Please design the end ring for the third tube of a hanging telescope. All positions are from the tube's axis, angles from above.

The tube is a hexagon: wide faces 51 mm out at 270, 30 and 150 degrees, narrow faces 69 mm out between them, corners rounded to 16 mm. Its end has M6 threads 62 mm out at 90, 210 and 330 degrees. The fourth tube slides through the ring without touching; its faces are 33 and 51 mm out, its corners rounded to 12 mm. On its wide faces it carries rollers that stand out to 43 mm, and the ring must stop them at full stretch, with 630 N on them.

The ring also holds a hose bracket from below, by two M6 screws 72 mm out towards 150 degrees, 11 mm either side of that line. The hose may pull 50 N sideways, 315 mm above the ring's underside. Shut, the head comes within 28 mm of the tube's end. 150 a year.

Stop, guard and bracket mount fit in one flat piece: 6 mm S355, laser-cut, tapped and powder coated. Flat plate also leaves room for the bracket in the 28 mm below the tube.

The outside follows the tube 2 mm proud. The opening follows the inner tube with 1 mm of clearance, so its wide sides are 34 mm from the axis. The rollers reach 43 mm and land on 9 mm of steel. Three 6.6 mm holes take the screws into the tube.

For the hose a tongue, 40 mm wide, runs out to 81 mm, with two M6 threads through it. The pull bends it with 50 x 0.315 = 15.8 N m. Across the two threads 28 mm of width is left, so the stress is 15,800 / (28 x 6 x 6 / 6) = 94 MPa, well inside S355.

The model, in OpenSCAD:

```openscad
// Third collar.

$fn = 96;

SECTIONS = [[87, 105], [69, 87], [51, 69], [33, 51]];  // from the axis to a wide and to a narrow face
CORNER_R = [24, 20, 16, 12];
WIDE = [270, 30, 150];
NARROW = [90, 210, 330];
COLLAR_T = 6;
HOSE_ARM_SCREWS = [[-72, -11], [-72, 11]];
HOSE_ARM_TURN = WIDE[2] - 180;
CLEAR_6 = 6.6;
SIDES = [-1, 1];
k = 2;
eps = 0.01;

function polar(r, angle, centre = [0, 0]) = centre + r * [cos(angle), sin(angle)];

// The outline of telescope section k, anticlockwise.
function section_corners(k, grow = 0) =
    let (
        wide = SECTIONS[k][0] + grow,
        narrow = SECTIONS[k][1] + grow,
        along = (narrow - wide / 2) / sin(60)
    )
    [for (angle = WIDE, side = SIDES) polar(side * along, angle + 90, polar(wide, angle))];

function section_screws(k) = [for (angle = NARROW) polar(SECTIONS[k][1] - 7, angle)];

module rounded(r) {
    offset(r = r) offset(delta = -r) children();
}

module section(k, grow = 0) {
    rounded(CORNER_R[k] + grow) polygon(section_corners(k, grow));
}

module hose_arm() {
    start = HOSE_ARM_SCREWS[0][0] - 9;
    translate([start, -20]) rounded(6) square([-40 - start, 40]);
}

module holes(d, points) {
    for (p = points)
        translate([p[0], p[1], -COLLAR_T - eps])
            cylinder(d = d, h = COLLAR_T + 2 * eps);
}

difference() {
    translate([0, 0, -COLLAR_T])
        linear_extrude(COLLAR_T) {
            section(k, 2);
            rotate(HOSE_ARM_TURN) hose_arm();
        }
    rotate(HOSE_ARM_TURN) holes(6, HOSE_ARM_SCREWS);
    translate([0, 0, -COLLAR_T - eps])
        linear_extrude(COLLAR_T + 2 * eps) section(k + 1, 1);
    holes(CLEAR_6, section_screws(k));
}
```
